The last gear of a small robot car's wheel drive turns the wheel at up to 2,280 rpm, with 0.038 N m at stall. Its driver has 13 teeth, module 0.5, 20°, profile shift +0.3, on an axis 11.25 mm away, and its teeth span -3.25 to 3.5 mm from the case's middle plane. On that same axis a disc of 7.1 mm radius fills -4.5 to -2.1 mm. Plastic bearings of 5.6 mm bore lie between 7.1 and 9.4 mm on both sides of the plane, and the case is clear to 9.4 mm radius. Wheels fit either end on a standard shaft, 5.4 mm across and 3.7 mm over flats, 36.8 mm long overall. A ratio near 2.5:1 is wanted. A hand on the car can load the wheel with 21 N, 26.1 mm from the middle plane. 4,000 a year.

Gear and shaft are one acetal moulding: nothing to press together, nothing to slip, and acetal runs well in plastic bearings with a little grease.

With 32 teeth and a shift of -0.3, the pair keeps its standard centre distance of 11.25 mm and gives 2.46:1. The teeth run from -1.3 to 2.7 mm, which leaves 0.8 mm to the neighbouring disc. At stall they carry 38 / 8 = 4.8 N. All of it on the tip of one tooth, 1.18 mm above a root 0.77 mm thick and 4 mm wide, gives 6 × 4.8 × 1.18 / (4 × 0.77²) = 14 MPa, about a quarter of acetal's yield.

The shaft swells to about 7 mm between two shoulders at ±6.9 mm, which locate it with 0.2 mm of play at each end. A thicker shaft would come too near the disc, whose edge is 0.7 mm from it. The journals stay round to 9.7 mm, past the bearings, and the flats start there. At that point the hand's load gives 21 × 16.4 / 10.1 = 34 MPa; acetal yields at about 60.

A 1.6 mm web and a 1.8 mm bore, narrowing to 1.4 in the middle, take out thickness, so that the piece shrinks more evenly and the teeth stay true.

CAD program (build123d, mm):

```python
"""Output gear."""

import math
from build123d import *

SIDES = (1, -1)  # left, right
PIN_DRAFT = 0.6
SHAFT_D, SHAFT_FLAT, SHAFT_L, JOURNAL_Z = 5.4, 3.7, 36.8, 9.7
SHAFT_CORE_D, SHOULDER_D, SHOULDER_Z = 1.8, 7, 6.9
MODULE, PRESSURE, BACKLASH = 0.5, 20, 0.06  # backlash on each gear
OUTPUT_TEETH = 32
SPUR_SHIFT = 0.3
OUTPUT_FACE, OUTPUT_WEB, OUTPUT_RIM_R = (-1.3, 2.7), 1.6, 5.8


def polar(r, angle):
    return (r * math.cos(angle), r * math.sin(angle))


def mirrored(points):
    return [(x, -y) for x, y in reversed(points)]


def half_tooth(teeth, shift, r):
    """Half the angle that an involute tooth takes at radius r; radial below the base circle."""
    alpha, pitch_r = math.radians(PRESSURE), MODULE * teeth / 2
    at_r = math.acos(min(pitch_r * math.cos(alpha) / r, 1))
    thickness = MODULE * (math.pi / 2 + 2 * shift * math.tan(alpha)) - BACKLASH
    return thickness / (2 * pitch_r) + math.tan(alpha) - alpha - math.tan(at_r) + at_r


def gear_outline(teeth, shift, first=0, addendum=1):
    """An involute spur gear; the first tooth points to the angle first."""
    pitch_r = MODULE * teeth / 2
    root, tip = pitch_r - MODULE * (1.25 - shift), pitch_r + MODULE * (addendum + shift)
    base = max(pitch_r * math.cos(math.radians(PRESSURE)), root)
    flank = lambda k, way, r: polar(r, math.radians(first) + 2 * math.pi * k / teeth + way * half_tooth(teeth, shift, r))
    with BuildSketch() as gear:
        with BuildLine():
            for k in range(teeth):
                for way in SIDES:
                    ThreePointArc(*[flank(k, way, r) for r in (base, (base + tip) / 2, tip)])
                    if base > root:
                        Line(flank(k, way, root), flank(k, way, base))
                Line(flank(k, -1, tip), flank(k, 1, tip))
                Line(flank(k, 1, root), flank(k + 1, -1, root))
        make_face()
    return gear.sketch


def double_d(d, flats):
    with BuildSketch() as section:
        Circle(d / 2)
        Rectangle(flats, 2 * d, mode=Mode.INTERSECT)
    return section.sketch


low, high = OUTPUT_FACE
recess, end = (high - low - OUTPUT_WEB) / 2, SHAFT_L / 2
with BuildPart() as shaft_end:
    extrude(Plane.XY.offset(JOURNAL_Z) * double_d(SHAFT_D, SHAFT_FLAT), end - JOURNAL_Z, taper=PIN_DRAFT)  # TT wheel shaft
    chamfer(shaft_end.edges().group_by(Axis.Z)[-1], 0.3)
with BuildPart() as gear:
    extrude(Plane.XY.offset(low) * gear_outline(OUTPUT_TEETH, -SPUR_SHIFT, first=180 / OUTPUT_TEETH, addendum=1.1), high - low)
    with Locations((0, 0, low), (0, 0, high)):
        Cylinder(OUTPUT_RIM_R, 2 * recess, mode=Mode.SUBTRACT)
    with BuildSketch(Plane.XZ):
        half = [(SHOULDER_D / 2 - 0.1, SHOULDER_Z), (SHAFT_D / 2, SHOULDER_Z), (SHAFT_D / 2, JOURNAL_Z), (0, JOURNAL_Z)]
        Polygon(*mirrored(half), (SHOULDER_D / 2, (low + high) / 2), *half, align=None)
    revolve(axis=Axis.Z)
    with Locations(Rot(0, 0, 0), Rot(180, 0, 0)):
        add(shaft_end.part)
    with BuildSketch(Plane.XZ):
        Polygon((0, -end), (SHAFT_CORE_D / 2, -end), (SHAFT_CORE_D / 2 - 0.2, 0), (SHAFT_CORE_D / 2, end), (0, end), align=None)
    revolve(axis=Axis.Z, mode=Mode.SUBTRACT)

result = gear.part
```
